Needed, 120 a year: the plate that closes a printer's base from below and carries its electronics.

Datum: middle of the base beam's underside, x to the right, y to the rear.

- Opening: 336 x 127 mm, with a recess 1.5 mm deep. Ledges along both long sides, from |y| = 46 outwards, have M3 threads at x = -160, 0 and 160, y = ±50.5.
- Four more M3 screws, at x = 95 and 120, y = ±50.5, come from a foot below and pass through into the ledges.
- Circuit board 190 x 88 mm, centred at x = 15, held with its underside 6 mm above the datum at x = -75, 15 and 105, y = ±39.
- Fan 40 x 40 mm at x = -122, y = -22, M3 holes on a 32 mm square. It draws air from below; the air leaves at the far right.
- Four 20 mm rubber feet, 4 mm high, at x = ±144, y = ±53, carry 14 kg.
- Wet benches; no fingers in the fan.

Everything here is holes in a flat plate, so I laser it from 1.5 mm DC01 steel, which fills the recess flush, and powder-coat it against wet benches. It measures 335.4 x 126.4 mm, 0.3 mm clear all round.

The feet sit under the beam's ledges, so the weight goes almost straight into the beam and hardly bends the sheet.

Six 4.2 mm holes take clinched standoffs for the board. That lets board, fan and cover come out downwards as one unit after six screws, once the foot is off.

Under the fan's inlet I cut seven slots 3.5 mm wide, at 5 mm pitch, within a 38 mm circle; they keep fingers out. Ten slots of 36 x 3.5 mm at the right end let the air out. They have about 1,230 mm² against the inlet's 700. The 4 mm feet leave less than either: round the inlet, the gap between cover and bench is π x 38 x 4, about 480 mm², so the gap under the cover sets the flow, not the slots. Since the outlet is at the opposite end, the air has to pass along the whole board.

The model, in FreeCAD:

```python
"""Base cover. Carries the motion board and the fan. Air comes in through the fan at the left, passes the drivers and leaves at the right."""

import math

import FreeCAD as App
import Part
from FreeCAD import Vector

SIDES = (-1, 1)
CLEARANCE = {2.5: 2.9, 3: 3.4, 4: 4.5, 5: 5.5}
DEPTH = 133
BASE_L = 336
BASE_WALL = 3
COVER_T = 1.5
COVER_SCREW_Y = 50.5
FAN = (40, 10)
FAN_PATTERN = 32
FAN_AT = (-122, -22)
FOOT_X = 107.5
MOTION_BOARD = (190, 88)
MOTION_BOARD_X = 15
MOTION_BOARD_EDGE = 5


def plain(d, spots):
    return [Part.makeCylinder(d / 2, COVER_T + 2, Vector(x, y, -1)) for x, y in spots]


def clear(m, spots):
    """Clearance holes for metric screws."""
    return plain(CLEARANCE[m], spots)


def slot(x, y, length, width):
    """A slot along y, with its overall length."""
    r = width / 2
    h = length / 2 - r
    a, b = Vector(x + r, y - h, -1), Vector(x + r, y + h, -1)
    c, d = Vector(x - r, y + h, -1), Vector(x - r, y - h, -1)
    wire = Part.Wire([
        Part.LineSegment(a, b).toShape(),
        Part.Arc(b, Vector(x, y + h + r, -1), c).toShape(),
        Part.LineSegment(c, d).toShape(),
        Part.Arc(d, Vector(x, y - h - r, -1), a).toShape(),
    ])
    return Part.Face(wire).extrude(Vector(0, 0, COVER_T + 2))


def square(a, b, middle=(0, 0)):
    return [(middle[0] + i * a / 2, middle[1] + j * b / 2) for i in SIDES for j in SIDES]


COVER_SPOTS = [(x, side * COVER_SCREW_Y) for x in (-160, 0, 160) for side in SIDES]
FOOT_SPOTS = square(25, 2 * COVER_SCREW_Y, (FOOT_X, 0))
BOARD_SPOTS = [(i * (MOTION_BOARD[0] / 2 - MOTION_BOARD_EDGE), j * (MOTION_BOARD[1] / 2 - MOTION_BOARD_EDGE)) for i in (-1, 0, 1) for j in SIDES]
STANDOFF_HOLES = plain(4.2, [(MOTION_BOARD_X + x, y) for x, y in BOARD_SPOTS])
COVER_SCREWS = clear(3, COVER_SPOTS)
FAN_SCREWS = clear(3, square(FAN_PATTERN, FAN_PATTERN, FAN_AT))
VENTS = [(x, side * 21) for x in range(136, 161, 6) for side in SIDES]

length = BASE_L - 0.6
width = DEPTH - 2 * BASE_WALL - 0.6
cover = Part.makeBox(length, width, COVER_T, Vector(-length / 2, -width / 2, 0))
corners = [e for e in cover.Edges if e.BoundBox.ZLength > COVER_T / 2]
cover = cover.makeFillet(2, corners)

slots = [slot(x, y, 36, 3.5) for x, y in VENTS]
for x in range(-15, 16, 5):
    slots.append(slot(FAN_AT[0] + x, FAN_AT[1], round(2 * math.sqrt((FAN[0] / 2 - 2) ** 2 - x**2)), 3.5))

cover = cover.cut(slots + COVER_SCREWS + clear(3, FOOT_SPOTS) + STANDOFF_HOLES + FAN_SCREWS)

result = cover
Part.show(result)
```
